Inside the hollow steel mast of a pallet wrapper, an energy chain with the carriage's cables hangs beside the running lift chain. They must not catch each other. Design the wall between them.

Sideways sizes are to the left of the mast's middle, depths from the front wall's inner face, heights from the floor.

- Energy chain: 45 to 75 sideways. Its lowest loop reaches down to 350. Its front leg hangs from the front wall at 1,280; its rear leg, 116 to 140 deep, moves with the carriage.
- Lift drive: its shaft ends 26 sideways. The lift chain's front run is about 58 deep; its rear run, about 120 deep, moves with the carriage.
- An arm that moves with the carriage crosses both lanes 140 deep, at any height.
- From 1,250 up, fitters reach the lift chain through a hole in the left wall.
- The mast is welded from a left and a right half. Its seam runs down the middle of the front wall.

The chain only rubs against it lightly. It is out of sight and never removed. We build 400 masts a year.

Between the two lanes there are 19 mm, so a thin sheet will do. I take 1.5 mm S235, laser-cut and bent once into an angle, and weld it to the mast's left half before the halves are joined and coated, since it never comes out.

The 24 mm flange lies on the front wall and ends 18 short of the mast's seam. The web stands 40.5 to 42 from the middle: 3 from the energy chain and 14.5 from the drive shaft's end. It is 115 deep, which screens the lift chain's front run and leaves 25 to the arm that crosses behind it. The rear run stays open: it travels with the energy chain's rear leg, so neither drags the other along.

The sheet starts at a height of 345, just under the energy chain's lowest loop. It ends at 1,250, where the fitters' hole begins, so that a hand gets through to the lift chain. Of the energy chain's front leg, only the 30 right under its fixed end are left open, where it can't swing far. But when the carriage is high, the rear leg hangs open above the sheet too. It is over 50 behind the lift chain's front run, which moves the other way, so we must try on the first mast whether it swings that far when the machine stops hard. If it does, a second such sheet must go in above the hole.

CAD program (CadQuery, mm):

```python
"""Partition. x = 0 is the mast's middle, and left is negative; the front wall's inner face is at y = 67, and depth runs toward -y; z is the height from the floor."""

import cadquery as cq

MAST_Y = (-120, 70)
MAST_T = 3
PARTITION, PARTITION_T, PARTITION_Z = [(-18, MAST_Y[1] - MAST_T), (-42, MAST_Y[1] - MAST_T), (-42, -48)], 1.5, (345, 1250)  # between the energy chain and the lift chain

(x_end, y_front), (x_side, _), (_, y_end) = PARTITION
t = PARTITION_T
r = PARTITION_T  # inside bend radius

partition = (
    cq.Workplane("XY", origin=(0, 0, PARTITION_Z[0]))
    .moveTo(x_end, y_front)
    .lineTo(x_side + t + r, y_front)
    .tangentArcPoint((x_side, y_front - t - r), relative=False)
    .lineTo(x_side, y_end)
    .lineTo(x_side + t, y_end)
    .lineTo(x_side + t, y_front - t - r)
    .tangentArcPoint((x_side + t + r, y_front - t), relative=False)
    .lineTo(x_end, y_front - t)
    .close()
    .extrude(PARTITION_Z[1] - PARTITION_Z[0])
)

result = partition
```
